Under each motor of a spraying drone sits a housing in two halves; this is the lower one, 1,800 a year. Measure from the rotor's axis at the height of the arm's axis, x outward. The upper half, 73 mm across under a 72 mm motor, meets it at z = 0. A 30 mm tube comes in from the centre and ends at x = -46. M3 screws come down at x = -79 and -70, y = ±20.5, and others go up at x = 20, y = ±19.5. Inside lie a potted motor controller, 39 x 32 x 11 mm, centred at x = -7.5 and shedding roughly 15 W, with an 8 mm high plug above it. A 32 x 12 mm lamp lens shows at the outer end. On four of the drone's six, a spray fitting with a 36 mm flange bolts on below at z = -29, with M3 screws at x = 0, y = ±14.5. Full thrust presses about 0.2 kN on the half at the tube's end. Rotor wash and spray reach it.

A thin box that must also shed heat, at 1,800 a year, suits die casting in A380, painted against spray. The walls are 2.5 mm, with 2° of draft outside and 3° inside. Beside the lens, where the front is bowed, they thin to 1.5 mm, which still fills in the die.

Controller and plug stack to 19 mm. With the floor that makes 21.5 mm, so the tub is 25 mm deep. The controller lies straight on the floor, and nine ribs, 4 mm high, pass its heat to the rotor's wash. Two bosses among them end level with the ribs and take the spray fitting's screws.

The neck is a half-round seat for the tube, with ears for the four clamp screws. The two outer screws go up through deep recesses that end 5 mm below the joint, so short screws reach the upper half. Ribs tie their bosses to the wall. The lens drops into a notch that is open at the top. A 2.5 mm hole drains the floor.

CAD program (FreeCAD, mm):

```python
"""Pod tub."""

import math
import FreeCAD as App
import Part
from FreeCAD import Vector

SIDES = (1, -1)
Z = Vector(0, 0, 1)


def lean(height, degrees):
    return height * math.tan(math.radians(degrees))


M3_CLEAR = 3.4
TUBE_D = 30
POD_R, POD_DEPTH, POD_WALL = 36.5, 25, 2.5
POD_DRAFT, POD_CORE_DRAFT = 2, 3
NECK_R, NECK_END, TUBE_STOP = 18, -91, -46
FIN_PITCH, FINS, FIN_START, FIN_R = 4.5, 11, -88, 21.5
EAR_XS = (-79, -70)
EAR_Y = 20.5
EAR_H = 6
NOSE_X, NOSE_W, NOSE_DEPTH, NOSE_BULGE, NOSE_BOW = 51, 42, 17, 1, 90
LENS_W = 32
LENS_H = 12
RIB_PITCH, RIB_H, RIB_T = 6, 4, 2.4
GATE_Y = POD_R + 0.2  # a flat pad where the die's gate is cut off
POD_SCREWS, POD_SCREW_SEAT = [(20, side * 19.5) for side in SIDES], 5
DROP_SCREW_Y, DRAIN_X, DRAIN_D = 14.5, 21, 2.5


def cone(r, z0, z1, degrees, at=(0, 0), seam=0):
    """Radius r at z0, narrowing toward z1 by the draft; its seam faces the given angle."""
    height = abs(z1 - z0)
    tip = r - lean(height, degrees)
    low, high = (r, tip) if z1 > z0 else (tip, r)
    base = Vector(at[0], at[1], min(z0, z1))
    return Part.makeCone(low, high, height, base, Z).rotated(base, Z, seam)


def round_bottom(body, radius):
    bottom = body.BoundBox.ZMin + 0.1
    return body.makeFillet(radius, [e for e in body.Edges if e.CenterOfMass.z < bottom])


def wedge(*corners):
    """A convex faceted body over corners (x, y, z) and their mirror images in y."""
    points = [Vector(x, side * y, z) for x, y, z in corners for side in SIDES]
    count = len(points)
    sides = {}
    for i in range(count):
        for j in range(i + 1, count):
            for k in range(j + 1, count):
                normal = (points[j] - points[i]).cross(points[k] - points[i])
                if normal.Length < 1e-9:
                    continue
                normal.normalize()
                heights = [(p - points[i]).dot(normal) for p in points]
                if max(heights) > 1e-6:
                    if min(heights) < -1e-6:
                        continue
                    normal = normal * -1
                sides[tuple(n for n, h in enumerate(heights) if abs(h) < 1e-6)] = normal
    faces = []
    for rim, normal in sides.items():
        ring = [points[n] for n in rim]
        middle = Vector(0, 0, 0)
        for p in ring:
            middle = middle + p * (1 / len(ring))
        u = (ring[0] - middle).normalize()
        v = normal.cross(u)
        ring.sort(key=lambda p: math.atan2((p - middle).dot(v), (p - middle).dot(u)))
        faces.append(Part.Face(Part.makePolygon(ring + [ring[0]])))
    body = Part.Solid(Part.Shell(faces))
    if body.Volume < 0:
        body.reverse()
    return body


def drafted(centres, r, z0, z1, degrees):
    """A block with rounded corners about their centres, counterclockwise, narrowing toward z1 by the draft."""
    wires = []
    for z, radius in ((z0, r), (z1, r - lean(abs(z1 - z0), degrees))):
        points = [Vector(x, y, z) for x, y in centres]
        arcs = []
        for i, p in enumerate(points):
            way_in = (p - points[i - 1]).normalize()
            way_out = (points[(i + 1) % len(points)] - p).normalize()
            bulge = (way_in - way_out).normalize()
            arcs.append((p + way_in.cross(Z) * radius, p + bulge * radius, p + way_out.cross(Z) * radius))
        edges = []
        for i, arc in enumerate(arcs):
            edges.append(Part.Arc(*arc).toShape())
            edges.append(Part.LineSegment(arc[2], arcs[(i + 1) % len(arcs)][0]).toShape())
        wires.append(Part.Wire(edges))
    return Part.makeLoft(wires, True, True)


def half_barrel(r, x0, x1, degrees):
    """The lower half of a cylinder along x, its ends drafted."""
    run = lean(r + 1, degrees)
    barrel = Part.makeCylinder(r, x1 - x0 + 2, Vector(x0 - 1, 0, 0), Vector(1, 0, 0))
    return barrel.common(wedge((x0, r + 2, 0), (x1, r + 2, 0), (x0 + run, r + 1, -r - 1), (x1 - run, r + 1, -r - 1)))


def fin(x):
    """The lower half of a cooling fin around the neck."""
    outline = [(0, -1.4), (NECK_R - 1, -1.4), (FIN_R, -0.6), (FIN_R, 0.6), (NECK_R - 1, 1.4), (0, 1.4), (0, -1.4)]
    profile = Part.Face(Part.makePolygon([Vector(x + t, -r, 0) for r, t in outline]))
    return profile.revolve(Vector(0, 0, 0), Vector(1, 0, 0), 180)


def pod_outside():
    fins = [fin(FIN_START + FIN_PITCH * i) for i in range(FINS)]
    neck = half_barrel(NECK_R, NECK_END, -25, POD_DRAFT)
    nose_in, nose_out, front = NOSE_W / 2 + 3, NOSE_W / 2, NOSE_X + 2 * NOSE_BULGE
    bow = cone(NOSE_BOW, 0, -POD_DEPTH, POD_DRAFT, (NOSE_X + NOSE_BULGE - NOSE_BOW, 0), seam=180)
    tub = round_bottom(cone(POD_R, 0, -POD_DEPTH, POD_DRAFT), 2.5)
    masses = [
        wedge((-58, 17, 0), (-20, 30, 0), (-57, 8, -15), (-24, 18, 2 - POD_DEPTH), (-20, 28, -18)),
        wedge((22, nose_in, 0), (front, nose_out, 0), (22, nose_in - 1, 4 - POD_DEPTH), (front, nose_out - 1, -NOSE_DEPTH)).common(bow),
    ]
    gate_pad = wedge((-8.6, GATE_Y, 0), (8.6, GATE_Y, 0), (-8.5, GATE_Y - 0.08, -2.4), (8.5, GATE_Y - 0.08, -2.4))

    ear_x, ear_dx, ear_dy = sum(EAR_XS) / 2, (EAR_XS[1] - EAR_XS[0] + 8) / 2 - 3, EAR_Y + 4 - 3
    ears = drafted([(ear_x - ear_dx, -ear_dy), (ear_x + ear_dx, -ear_dy), (ear_x + ear_dx, ear_dy), (ear_x - ear_dx, ear_dy)],
                   3, 0, -(EAR_H + 1), POD_DRAFT)

    # cooling ribs and the spray fitting's bosses
    ribs = []
    for x in range(-4 * RIB_PITCH, 5 * RIB_PITCH, RIB_PITCH):
        reach = 12 if x > 2 * RIB_PITCH else min(math.sqrt(31 ** 2 - x * x), 40 - 2 * x)
        end = reach - RIB_T / 2
        ribs.append(drafted([(x, -end), (x, end)], RIB_T / 2, -POD_DEPTH, -POD_DEPTH - RIB_H, POD_CORE_DRAFT))
    bosses = [cone(3.3, -POD_DEPTH, -POD_DEPTH - RIB_H, POD_DRAFT, (0, s * DROP_SCREW_Y), seam=90) for s in SIDES]

    pod = tub.multiFuse(fins + [neck] + masses + [gate_pad, ears]).removeSplitter()
    pod = pod.multiFuse(ribs + bosses).removeSplitter()
    return pod.cut([cone(4.2, -POD_DEPTH - 1, -POD_SCREW_SEAT, POD_CORE_DRAFT, at) for at in POD_SCREWS])


def pod_room():
    """What the die's core forms: the tube's seat, the controller's room and the lamp's."""
    inner = POD_R - POD_WALL
    seat = half_barrel(TUBE_D / 2, NECK_END - 3, TUBE_STOP + 0.8, POD_CORE_DRAFT)
    way = half_barrel(TUBE_D / 2 - 2.5, TUBE_STOP - 5, -25, POD_CORE_DRAFT)
    floor, wall = POD_WALL - POD_DEPTH, NOSE_X - POD_WALL
    well = round_bottom(cone(inner, 0, floor, POD_CORE_DRAFT, seam=47), 1)  # the seam runs inside a screw boss
    room = well.multiFuse([
        wedge((-43, 18.5, 0), (-20, 26.5, 0), (-42, 10, -15), (-24, 16, floor + 2.5), (-20, 24, -16)),
        wedge((25, NOSE_W / 2, 0), (wall, NOSE_W / 2 - POD_WALL, 0), (25, NOSE_W / 2 - 1.5, floor + 4.5),
              (wall - lean(NOSE_DEPTH - POD_WALL, POD_CORE_DRAFT), NOSE_W / 2 - 3.5, POD_WALL - NOSE_DEPTH)),
    ]).removeSplitter()
    for x, y in POD_SCREWS:  # each boss is tied to the wall
        angle = math.degrees(math.atan2(y, x))
        foot = 3.5 + lean(POD_DEPTH, POD_CORE_DRAFT)
        tie = wedge((0, 3.5, 0), (9, 3.5, 0), (0, foot, -POD_DEPTH), (9, foot, -POD_DEPTH))
        tie = tie.rotated(Vector(0, 0, 0), Z, angle).translated(Vector(x, y, 0))
        room = room.cut([cone(6.6, floor - 1, 1, POD_CORE_DRAFT, (x, y), seam=angle), tie])
    window = wedge((wall - 3, LENS_W / 2, 0), (NOSE_X + 3, LENS_W / 2, 0),
                   (wall - 3, LENS_W / 2 - 0.6, -LENS_H), (NOSE_X + 3, LENS_W / 2 - 0.6, -LENS_H))
    return room.multiFuse([window, seat, way]).removeSplitter()


EAR_SCREWS = [(x, side * EAR_Y) for x in EAR_XS for side in SIDES]
DROP_SCREWS = [(0, side * DROP_SCREW_Y) for side in SIDES]
holes = [(3, EAR_SCREWS + DROP_SCREWS), (M3_CLEAR, POD_SCREWS), (DRAIN_D, [(DRAIN_X, 0)])]

outside, room = pod_outside(), pod_room()
half = outside.cut(room)
half = half.cut([Part.makeCylinder(d / 2, 70, Vector(x, y, -35)) for d, points in holes for x, y in points])

result = half.removeSplitter()
Part.show(result)
```
